Inside the round hull of a drone, bore 93 mm, a carrier across the axis holds the battery on its front and a video module on its back. Positions are x and y from the hull's axis, angles from +x. Four M3 pillars behind it stand at radius 40, at 15, 105, 195 and 285 degrees. The battery, 490 g, takes M3 screws at (±20, 33) and (±35, -19). The module, 32 g, has a strap 3.1 mm thick, held by M2.5 x 6 screws at (0, ±22). Leads must pass at 0 degrees between radius 33 and 38, at 180 degrees between 36 and 40, and at 270 degrees, where two of 4.4 mm lie side by side at 37. A dropped parcel brings 50 g, about 260 N along the axis. The space is dry; 6,000 a year.

A flat disc does the whole job, so it is stamped from 5052-H32 sheet, 91 mm across, with 1 mm of room all round in the bore.

The sheet is 3 mm thick. The module's screws reach 2.9 mm past their strap, so they find a full thread in the tray and need no nuts. For strength, the drop puts 65 N on each battery screw, at most about 30 mm from a pillar: 65 x 30 = 1,950 N mm on a strip 15 mm wide is 87 MPa, under half the sheet's yield.

Three notches, 13 mm wide and open at the rim, reach in to a radius of 29.5 mm at 0, 180 and 270 degrees. Being open, they let leads be laid in sideways with their plugs on. The eight M3 holes are 3.4 mm wide. Five of them are punched first, then the notches, then the outline. The pillars' holes at 15, 195 and 285 degrees leave only 2.2 mm of metal beside a notch, less than the sheet's thickness, which punching would bulge, so these three are drilled afterwards; the two small holes are drilled and tapped then too. Tumbling takes off the burrs that could cut a lead.

The model, in build123d:

```python
"""Tray."""

import math
from build123d import *

STACK_R = 40
STACK_ANGLES = (15, 105, 195, 285)
TRAY_D, TRAY_T, PACK_SCREWS, VIDEO_SCREW_Y = 91, 3, ((20, 33), (35, -19)), 22
TRAY_NOTCH, TRAY_NOTCH_ANGLES = (36, 13), (0, 180, 270)  # radius and width, for the camera's and the battery's leads


def polar(radius, degrees, z=0):
    return (radius * math.cos(math.radians(degrees)), radius * math.sin(math.radians(degrees)), z)


SIDES = (1, -1)


def pack_screws():
    return [(s * x, y) for s in SIDES for x, y in PACK_SCREWS]


with BuildPart() as tray:
    with BuildSketch():
        Circle(TRAY_D / 2)
        for a in TRAY_NOTCH_ANGLES:
            with Locations(Rot(0, 0, a) * Pos(TRAY_NOTCH[0] + 10, 0)):
                SlotCenterToCenter(20, TRAY_NOTCH[1], mode=Mode.SUBTRACT)
        with Locations(*[polar(STACK_R, a) for a in STACK_ANGLES], *pack_screws()):
            Circle(1.7, mode=Mode.SUBTRACT)
        with Locations(*[(0, s * VIDEO_SCREW_Y) for s in SIDES]):
            Circle(1.25, mode=Mode.SUBTRACT)
    extrude(amount=TRAY_T)

result = tray.part
```
